Datum: screw axis and the guide rail's end face. Sizes in mm.
- Holds the fixed end of a ball screw, true to the rail within 0.02; thrust up to 340 N both ways.
- Bearings: two angular-contact, 8 x 22 x 7, the first 2.5 from the rail. A retainer with a 22 nose, 3 long, clamps their outer rings by four M3 on a 29 circle, at 45° to the vertical, its flange 0.5 clear.
- Rail end: M4 threads at ±25, 16.5 and 3.5 below the axis; 3 mm pins at ±17, 18 below, standing out 4.
- Two 8 mm bumper cords at ±14.5, 8.5 below.
- Motor seat, on the other face: four M3 at ±26, ±10.
- Top cover: rests 15.7 above the axis, M2.5 screws at ±18.5, 2.5 from the rail; its ribs, 25.5 to 29.5 out, hang to 10 above and reach 5.9 past the rail.
- A floor plate lies 21.5 below; wires pass 30.2 out.
- 150 a year.

Alignment decides how this block is cut. The bearing seat, the hole for one pin and the slot for the other are machined in one set-up from the motor side. So the pin hole goes right through, and the slot is opened from behind by a 5.3 mm way. The slot takes up error in the pins' spacing.

It is milled from 6061-T6 plate, 60 wide and 19 thick: 14 for the bearings, 2.5 for the retainer's nose and 2.5 for a lip that stops the outer rings. The lip's 17 mm bore clears the turning inner rings.

The M4 heads are sunk 14 deep, which leaves a 5 mm grip and a flat face for the motor seat. Bumper seats are 4 deep, with 1.7 mm of wall to the bearing bore. Notches at the upper corners clear the cover's ribs. Seats and threads are masked when the block is anodised.

The part in OpenSCAD (millimetres):

```openscad
// Bearing housing. The dowel hole goes right through and the slot is open from behind, to be cut together with the bearing seat.
//
// The screw's axis is at y = 0, z = 28, and the rail's end face at x = -300; the motor lies toward -x.

$fn = 96;
eps = 0.01;

SIDES = [-1, 1];
// d, pitch, core
M25 = [2.5, 0.45, 2.05];
M3 = [3, 0.5, 2.5];
M4_CLEAR = 4.5;
RUN_OUT = 3;  // pitches drilled below a blind thread
DOWEL_D = 3;
LEAD_IN = 0.4;

// The corners of a rectangle about the origin.
function four(a, b) = [for (i = SIDES, j = SIDES) [i * a, j * b]];

AXIS_Z = 28;  // height of the screw
BASE_L = 600;
RAIL_END = BASE_L / 2;
RAIL_W = 60;
END_BOLTS = [for (s = SIDES, z = [11.5, 24.5]) [s * 25, z]];  // y, z in both ends of the rail
END_DOWELS = [for (s = SIDES) [s * 17, 10]];  // bored true to the raceways; they put both bearings within 0.02 of the nut's axis
// each end block has a hole for the first and a slot for the second
END_SLOT_L = 3.5;
END_SLOT_W = DOWEL_D + 0.01;
END_SLOT_DEPTH = 5;
END_SLOT_WAY = 5.3;
END_CBORE_D = 7.5;
END_GRIP = 5;
BUMPER_SEAT_D = 8.2;
BUMPER_SEAT = 4;
BUMPERS = [for (s = SIDES) [s * 14.5, 19.5]];
BODY_Y = 43.5;
SKIRT_Z = 6.5;
COVER_TOP = 45.7;
COVER_X = -306;
COVER_T = 2;
COVER_SEAT = COVER_TOP - COVER_T;
RIB_Y = 27.5;
// room for the top cover's ribs
GROOVE_W = 6;
GROOVE_Z = 36.8;
NOTCH_R = 3;
RIB_NOTCH_X = COVER_X - 0.5;
GROOVE_IN = RIB_Y - GROOVE_W / 2;
COVER_BOLTS_REAR = [for (s = SIDES) [-302.5, s * 18.5]];
COVER_THREAD = 6;
THRUST_D = 22;
THRUST_W = 7;
LIP_T = 2.5;
LIP_BORE = 17;
RETAINER_NOSE = 3;
RETAINER_GAP = 0.5;
RETAINER_CIRCLE = 29;
RETAINER_THREAD = 8;
RETAINER_BOLTS = four(RETAINER_CIRCLE / 2 * cos(45), RETAINER_CIRCLE / 2 * cos(45));
THRUST_X = -RAIL_END - LIP_T;
NOSE_X = THRUST_X - 2 * THRUST_W;
RETAINER_X = NOSE_X - RETAINER_NOSE;
SEAT_X = RETAINER_X + RETAINER_GAP;
SEAT_THREAD = 8;
SEAT_BOLTS = four(26, 10);
thickness = -RAIL_END - SEAT_X;

function about_axis(points) = [for (p = points) [p[0], AXIS_Z + p[1]]];

// Places (y, z) on the face toward the motor.
module on_rear(points) {
    for (p = points)
        translate([SEAT_X, p[0], p[1]]) rotate([0, -90, 0]) children();
}

// Places (y, z) on the face against the rail.
module on_rail_face(points) {
    for (p = points)
        translate([-RAIL_END, p[0], p[1]]) rotate([0, 90, 0]) children();
}

// Places (x, y) on the seat of the top cover.
module on_top(points) {
    for (p = points)
        translate([p[0], p[1], COVER_SEAT]) children();
}

module bore(d, depth, lead_in = 0) {
    translate([0, 0, -depth]) cylinder(d = d, h = depth + eps);
    if (lead_in > 0)
        countersink(d + 2 * lead_in, d - 1);
}

module countersink(d, small) {
    depth = (d - small) / 2;
    translate([0, 0, -depth])
        cylinder(d1 = small, d2 = d + 2 * eps, h = depth + eps);
}

module tapped(thread, depth) {
    bore(thread[0], depth);
    bore(thread[2], depth + RUN_OUT * thread[1]);
}

// A slot along y, whose mouth opens at 45 degrees.
module chamfered_slot(slide, width, mouth_d, depth) {
    hull()
        for (s = SIDES)
            translate([0, s * slide / 2, 0]) countersink(mouth_d, width - LEAD_IN);
    hull()
        for (s = SIDES)
            translate([0, s * slide / 2, 0]) bore(width, depth);
}

// Bolts, dowels and bumper seats of a block on the rail's end. The first dowel places it, and the second, in a slot, only keeps it level.
module rail_end_holes() {
    on_rear(END_BOLTS) {
        bore(M4_CLEAR, thickness + eps);
        bore(END_CBORE_D, thickness - END_GRIP);
    }
    on_rail_face([END_DOWELS[0]])
        bore(DOWEL_D, thickness + eps, LEAD_IN);
    on_rail_face([END_DOWELS[1]])
        chamfered_slot(END_SLOT_L - END_SLOT_W, END_SLOT_W, END_SLOT_W + 2 * LEAD_IN, END_SLOT_DEPTH + eps);
    on_rail_face(BUMPERS)
        bore(BUMPER_SEAT_D, BUMPER_SEAT, LEAD_IN);
}

module rib_notch() {
    translate([RIB_NOTCH_X, 0, 0])
        rotate([90, 0, 90])
            linear_extrude(-RAIL_END - RIB_NOTCH_X + eps)
                hull() {
                    translate([GROOVE_IN + NOTCH_R, GROOVE_Z + NOTCH_R]) circle(NOTCH_R);
                    polygon([[GROOVE_IN, COVER_TOP], [BODY_Y, GROOVE_Z], [BODY_Y, COVER_TOP]]);
                }
}

difference() {
    translate([SEAT_X, -RAIL_W / 2, SKIRT_Z])
        cube([thickness, RAIL_W, COVER_SEAT - SKIRT_Z]);
    on_rear([[0, AXIS_Z]]) {
        bore(THRUST_D, thickness - LIP_T, LEAD_IN);
        bore(LIP_BORE, thickness + eps);
    }
    on_rear(about_axis(RETAINER_BOLTS))
        tapped(M3, RETAINER_THREAD);
    on_rear(about_axis(SEAT_BOLTS))
        tapped(M3, SEAT_THREAD);
    rail_end_holes();
    on_rear([END_DOWELS[1]])
        bore(END_SLOT_WAY, thickness - END_SLOT_DEPTH);
    rib_notch();
    mirror([0, 1, 0]) rib_notch();
    on_top(COVER_BOLTS_REAR)
        tapped(M25, COVER_THREAD);
}
```
